A rover's wheel consists of a core with a tyre, carried from its outer side by a disc. That disc is your part, two to a rover and 120 a year.

Datum: the plane where disc and core meet, z outward. The core has a 64 mm bore, which should be centred, a rim 96 mm across at its face, and eight M5 bolts on a 75 mm circle.

The hub sits outside. Its spigot is 14.98 mm across and reaches from z = 3 to 0; its 26 mm face bears at z = 3, with four M3 screws on a 21 mm circle. The wheel slides on over an axle whose 4 mm wide key stands 7.5 mm from the axis, in line with the midpoint between two bolts and between two hub screws.

A standing bearing housing, 45 mm across, ends at z = −0.7 inside the wheel. In a skid the tyre tilts the disc with 19.3 N m: 200 N sideways, 76 mm below the axis, and 250 N upward, 16.5 mm inward of the disc's middle, add up.

The disc links two centres, the hub's and the core's, so both are turned in one chucking: a 15 mm bore and a 63.9 mm spigot, 1.5 mm long, that enters the core.

A solid spigot would strike the bearing housing, which comes within 0.7 mm of the joint plane. It is therefore recessed to a ring, open 53 mm and more inside.

The plate is 3 mm thick, as the hub's spigot asks, and 100 mm across, so it covers the core's face and the start of the rubber. Half the skid's moment crosses a chord beside the hub, which two bolt holes cut to 85 mm: 9,650 / (85 × 3² / 6) = 76 N/mm² on average. The peak near the hub is higher, so I choose 6061-T6.

Eight 5.5 mm and four 3.4 mm holes are drilled. A notch 5 mm wide, reaching 9 mm from the axis, lets the key through as the wheel slides on.

The model, in OpenSCAD:

```openscad
// Outer disc.

$fn = 96;

MEDIUM = 3;
M3_CLEAR = 3.4;
M5_CLEAR = 5.5;
HUB_PCD = 21;
HUB_HOLE_ANGLE = 45;
// the hub's spigot centres the disc, whose notch passes over the key
HUB_PILOT_D = 15;
KEY_NOTCH_W = 5;
KEY_NOTCH_AT = 6.5;
DISC_D = 100;
BOLT_PCD = 75;
BOLTS = 8;
CORE_BORE = 64;
DISC_SPIGOT_L = 1.5;
eps = 0.01;

// A round piece, from the (diameter, z) corners of its half section.
module turned(outline) {
    rotate_extrude($fn = 288)
        polygon([for (p = outline) [p[0] / 2, p[1]]]);
}

module bolt_circle() {
    for (i = [0 : BOLTS - 1])
        rotate([0, 0, (i + 0.5) * 360 / BOLTS])
            translate([BOLT_PCD / 2, 0, 0])
                children();
}

module hub_circle() {
    for (i = [0 : 3])
        rotate([0, 0, HUB_HOLE_ANGLE + i * 90])
            translate([HUB_PCD / 2, 0, 0])
                children();
}

// Through the thickness of the disc.
module hole(d) {
    translate([0, 0, -eps])
        cylinder(d = d, h = MEDIUM + 2 * eps);
}

// Outside and inside, as (diameter, z) from the spigot that centres the core.
spigot = CORE_BORE - 0.1;
recess = CORE_BORE - 8;
c = 0.3;
outside = [
    [spigot - 2 * c, -DISC_SPIGOT_L],
    [spigot, c - DISC_SPIGOT_L],
    [spigot, 0],
    [DISC_D, 0],
    [DISC_D, MEDIUM - c],
    [DISC_D - 2 * c, MEDIUM]
];
inside = [
    [HUB_PILOT_D + 2 * c, MEDIUM],
    [HUB_PILOT_D, MEDIUM - c],
    [HUB_PILOT_D, 0],
    [recess - 2 * DISC_SPIGOT_L, 0],
    [recess, -DISC_SPIGOT_L]
];

difference() {
    turned(concat(outside, inside));
    bolt_circle() hole(M5_CLEAR);
    hub_circle() hole(M3_CLEAR);
    // key notch
    hull() {
        hole(KEY_NOTCH_W);
        translate([KEY_NOTCH_AT, 0, 0]) hole(KEY_NOTCH_W);
    }
}
```
